Track tension on a crawler is set by pumping grease behind a piston. This piece is the cylinder.

- Datum: its rear face, on the cylinder's axis.
- Behind: a base plate, 138 mm across, with a sealed spigot 49.9 mm across and 14 mm long. Four M12 bolts on a 110 mm circle pass on into a spring seat.
- Inside: a 50 mm piston, 70 mm long. It moves 80 mm from the spigot, and at least 80 mm more as the chain wears. The rod's wiper is 50 x 60 x 7 mm.
- Valve: M16 x 1.5 with a cone, pointing sideways to a hatch, its axis 22 mm from the datum. One turn must vent grease away from the fitter, and it must not unscrew fully.
- Pressure: 21 MPa as the track's spring starts to yield, 31 MPa at its full stroke.
- All slides in through a slot 204 mm wide and 172 mm high.
- 120 a year.

A thin barrel on a thick flange would waste much bar, so it is cast in ductile iron, then turned, drilled and ground in the bore.

- The barrel is 70 mm outside and 50 mm inside. At 31 MPa the hoop stress is 31 x (70² + 50²) / (70² - 50²) = 96 MPa, well within ductile iron.
- The length is 260 mm: spigot 14, piston 70, first stroke 80, wiper 7, and 89 left for wear.
- The flange is 138 mm across to match the base, and 40 mm thick to hold the valve's port crosswise. The port narrows to a 5 mm feed hole, whose edge is the cone's seat.
- A 5 mm vent meets the port just outside that seat and leaves along the barrel. Opened one turn, the valve sends grease there and not at the fitter. A vent from the flange's front to the port alone could not well be drilled: its axis lies 6 mm from the barrel, which stands out 220 mm and keeps the chuck away. So the vent runs right through the 40 mm flange and is drilled from the rear face, where the base plate then covers it.
- A 5 mm hole beside the port takes a stop pin, which catches the valve's thread after about two turns.

CAD program (CadQuery, mm):

```python
"""Grease cylinder. One turn of the valve lets the grease out by the vent, along the barrel and away from the hatch; a pin stops the valve after two."""

import math
import cadquery as cq

CLEAR = {12: 13.5, 16: 17.5}  # clearance holes
RAM_D = 50
WIPER = (50, 60, 7)
CYLINDER_D, CYLINDER_L, CYLINDER_FLANGE_D, CYLINDER_FLANGE_T = 70, 260, 138, 40
PORT_Y, PORT_THREAD, PORT_MOUTH, PORT_TAP_L, FEED_D, VENT_R = 22, (16, 1.5), (17, 11), 28, 5, 41
STOP_PIN_D = 5
STOP_PIN_AT = (62, 8)
SEAT_PCD = 110
SEAT_BOLTS = 4


def section(*points):
    """The half section of a round piece about z. A point is (r, z), or (r, z, c) with its corner chamfered by c."""
    corners = []
    for k, point in enumerate(points):
        here = cq.Vector(point[:2])
        ends = (points[k - 1], points[(k + 1) % len(points)])
        corners += [here + (cq.Vector(end[:2]) - here).normalized() * point[2] for end in ends] if len(point) == 3 else [here]
    return cq.Workplane("XZ").polyline(corners).close()


POINT = math.tan(math.radians(90 - 118 / 2))  # slope of a twist drill's point
PORT_CORE_R, PORT_DEEP = (PORT_THREAD[0] - PORT_THREAD[1]) / 2, PORT_TAP_L + 3 * PORT_THREAD[1]
VALVE_SEAT = PORT_DEEP + (PORT_CORE_R - FEED_D / 2) * POINT


def valve_port():
    """From z = 0 down: plain mouth, thread, and the feed hole whose edge is the valve's seat."""
    (mouth_d, mouth_l), r = PORT_MOUTH, PORT_THREAD[0] / 2
    return section(
        (0, 0), (mouth_d / 2, 0), (mouth_d / 2, -mouth_l), (r, -mouth_l - (mouth_d / 2 - r) * POINT), (r, -PORT_TAP_L), (PORT_CORE_R, -PORT_TAP_L),
        (PORT_CORE_R, -PORT_DEEP), (FEED_D / 2, -VALVE_SEAT), (FEED_D / 2, -CYLINDER_FLANGE_D / 2), (0, -CYLINDER_FLANGE_D / 2),
    ).revolve(360, (0, 0), (0, 1))


cylinder = section(
    (RAM_D / 2, 0, 1), (CYLINDER_FLANGE_D / 2, 0, 1), (CYLINDER_FLANGE_D / 2, CYLINDER_FLANGE_T, 1), (CYLINDER_D / 2, CYLINDER_FLANGE_T, 3), (CYLINDER_D / 2, CYLINDER_L, 1),
    (WIPER[1] / 2, CYLINDER_L, 0.5), (WIPER[1] / 2, CYLINDER_L - WIPER[2]), (RAM_D / 2, CYLINDER_L - WIPER[2], 1.5),
).revolve(360, (0, 0), (0, 1))

cylinder = cylinder.cut(valve_port().rotate((0, 0, 0), (0, 1, 0), 90).translate((CYLINDER_FLANGE_D / 2, 0, PORT_Y)))

cylinder = (
    cylinder.copyWorkplane(cq.Workplane("XY", origin=(0, 0, CYLINDER_FLANGE_T)))
    .polarArray(SEAT_PCD / 2, 45, 360, SEAT_BOLTS)
    .hole(CLEAR[12])
    .pushPoints([STOP_PIN_AT])
    .hole(STOP_PIN_D)
    .pushPoints([(VENT_R, 0)])  # right through: it is drilled from the rear, clear of the barrel, and the base plate covers it there
    .hole(FEED_D)
)

result = cylinder
```
